A clamp screw locks the height of a marking head by pressing on the side of an anodised aluminium column. This is the tip that touches the column and turns against it each time the clamp is used. It is fixed for good in the end of the M10 screw, in a reamed hole 5.00 mm across and 6.5 mm deep, and must then pass with the screw through an M10 thread. Normal force is 1.5 kN, and a hard pull on the lever brings 3.7 kN. The column must not be scored. We build 300 machines a year with one tip each.

Steel turning under load would score the column, so the tip is phosphor bronze and takes the wear itself.

Its head is 8 mm across because it has to pass the M10 thread, whose bore is about 8.4 mm. With a 0.4 mm chamfer the bearing face is 7.2 mm across, or 41 mm². The pressure is 37 MPa in normal use and 91 MPa at 3.7 kN, which the aluminium stands.

The stem is 5.02 mm across, a press fit in the reamed hole, and 6 mm long, so it doesn't touch the bottom and the head seats on the screw's end. The head is 2.5 mm thick. Turning from bar makes stem and head in one holding, and the face is finished after parting.

The model, in build123d:

```python
"""Clamp pad. Origin in the face that bears on the column."""

from build123d import *

PRESS = 0.02
CLAMP_PAD = (8, 2.5)
CLAMP_PAD_STEM = (5, 6)


def turn(profile, mode=Mode.ADD):
    """Revolves a list of (radius, z) about the z axis."""
    with BuildSketch(Plane.XZ) as section:
        Polygon(*profile, align=None)
    revolve(section.sketch, Axis.Z, mode=mode)


r, t, stem, end = CLAMP_PAD[0] / 2, CLAMP_PAD[1], (CLAMP_PAD_STEM[0] + PRESS) / 2, CLAMP_PAD[1] + CLAMP_PAD_STEM[1]
with BuildPart() as pad:
    turn([(0, 0), (r - 0.4, 0), (r, 0.4), (r, t), (stem, t), (stem, end - 0.4), (stem - 0.4, end), (0, end)])

result = pad.part
```
